On a welding carriage, the torch hose hangs from a hook at the end of a jointed arm. The rail sets how far out the hook sits.

Measure from the axis of the arm's last joint, at the joint's clamping face.
- The joint is a mild-steel sleeve, 20 mm in diameter and 22 mm long from that face. The rail must be rigid with it and stand square to its axis.
- Keep the first 5 mm from the clamping face free, since the arm turns there.
- The hook's M5 stud has a 9 mm head below the rail. A 10 mm washer and a hand knob sit above.
- The hook must slide and clamp anywhere from 25 to 65 mm from the sleeve's axis.
- The hose hangs 15 N on the hook; a snagged hose tugs with 120 N.
- Shop air and spatter. 400 a year.

A flat bar with a slot does this, and laser cutting gives the outline, slot and sleeve seat in one go. It is S235, 6 mm thick and 20 mm wide, welded to the sleeve and zinc-plated afterwards.

The slot is 5.5 mm wide and 51 mm long, so the stud runs from 22 to 68 mm. A 120 N tug at the far end gives 5.8 N m at the slot's start. With 14.5 mm of width left, that is about 67 MPa, well under the 235 MPa yield.

The inner end is cut to an L. One edge lies along the sleeve's side, and a 6 mm wide tab passes its end face. The weld then runs on two faces at right angles, and the corner locates the sleeve. The rail begins 8 mm from the clamping face. Its outer corners are rounded to 9 mm for the hands.

The model, in build123d:

```python
"""Hook rail. x runs along the sleeve, away from the clamping face, which lies at x = -18; y runs out along the rail from the sleeve's axis;
z is up from the rail's underside, which lies 7.5 mm below that axis."""

import math
from build123d import *

CLEAR = {2.5: 2.9, 3: 3.4, 4: 4.5, 5: 5.5, 6: 6.6, 8: 8.5}
SLEEVE_D = 20
SLEEVE_L = 22
RAIL_X = 18
RAIL_W = 20
RAIL_T = 6
RAIL_L = 78
RAIL_DROP = 1.5
HOOK_Y = 22
HOOK_TRAVEL = 46

seat = math.sqrt((SLEEVE_D / 2) ** 2 - RAIL_DROP ** 2)
with BuildPart() as rail:
    with BuildSketch() as outline:
        with Locations((0, -8)):
            Rectangle(RAIL_W, RAIL_L + 8, align=(Align.CENTER, Align.MIN))
        fillet(outline.vertices().group_by(Axis.Y)[-1], 9)
        fillet(outline.vertices().group_by(Axis.Y)[0], 4)
        with Locations((SLEEVE_L - RAIL_X, seat)):  # corner that the sleeve is welded into
            Rectangle(RAIL_W, SLEEVE_D, align=Align.MAX, mode=Mode.SUBTRACT)
        with Locations((0, HOOK_Y + HOOK_TRAVEL / 2)):
            SlotOverall(HOOK_TRAVEL + 5, CLEAR[5], rotation=90, mode=Mode.SUBTRACT)
    extrude(amount=RAIL_T)

result = rail.part
```
